Needed: 160 wheels a year to carry and guide the chain of a small tracked crawler.

- **Chain:** pitch 12.7 mm. The side plates have straight edges 6 mm inside the line of the pins, and lie 3.9 to 6.9 mm either side of the middle. Pins are up to 17.8 mm long overall and 4 mm thick.
- **Position:** the line of the pins runs 24.5 mm from the axle's centre.
- **Obstacle:** screw heads pass 4.85 mm outside the line of the pins, between 10 and 16 mm from the middle.
- **Bearings:** two sealed ones, 10 × 22 × 6 mm, with their inner rings held 16 mm apart by a sleeve.
- **Load and speed:** up to 620 N radially, about 270 rpm.
- **Surroundings:** silt and water, no lubrication. The chain must run smoothly and may not climb off sideways.

Running on the plates' straight edges rather than on the rollers gives a continuous rail, so the tread can be a plain cylinder. Its diameter follows: 2 × (24.5 − 6) = 37 mm.

Flanges guide the ends of the pins. The groove is 18.2 mm wide, 0.4 more than the longest pin, and opens by 1 mm a side at the rim to lead the chain in. At 56 mm across, the flanges reach 3.5 mm past the pins' centres and still pass under the screw heads by 1.3 mm.

The wheel is 28 mm wide, which puts the two 6 mm bearings flush with its ends around the 16 mm sleeve. Their seats are bored 0.09 mm under size for a press fit, and a 19 mm bore between them leaves shoulders. At 620 N each seat bears about 2.3 MPa.

Acetal runs dry against steel, takes up little water and turns cleanly. One end is turned, then the wheel is gripped in soft jaws to bore the other seat.

The model, in FreeCAD:

```python
"""Wheel. Its tread rolls on the straight edges of the link plates, which overlap in an unbroken rail on each side of the rollers."""

import FreeCAD as App
import Part
from FreeCAD import Vector

WHEEL_D, WHEEL_W, GROOVE_W, GROOVE_LEAD_IN, FLANGE_D, WHEEL_BORE = 37, 28, 18.2, 1, 56, 19
WHEEL_BEARING = (10, 22, 6)


def turned(profile):
    """Revolves a half section of (diameter, z) about Z."""
    points = [Vector(d / 2, 0, z) for d, z in profile]
    face = Part.Face(Part.makePolygon(points + points[:1]))
    return face.revolve(Vector(0, 0, 0), Vector(0, 0, 1), 360)


WHEEL_SEAT_D = WHEEL_BEARING[1] - 0.09

end, seat = WHEEL_W / 2, WHEEL_W / 2 - WHEEL_BEARING[2]
half = [(WHEEL_D, GROOVE_W / 2), (FLANGE_D - 2 * GROOVE_LEAD_IN, GROOVE_W / 2), (FLANGE_D, GROOVE_W / 2 + GROOVE_LEAD_IN), (FLANGE_D, end - 0.5), (FLANGE_D - 1, end),
        (WHEEL_SEAT_D + 1, end), (WHEEL_SEAT_D, end - 0.5), (WHEEL_SEAT_D, seat), (WHEEL_BORE, seat)]

result = turned(half + [(d, -z) for d, z in reversed(half)])
Part.show(result)
```
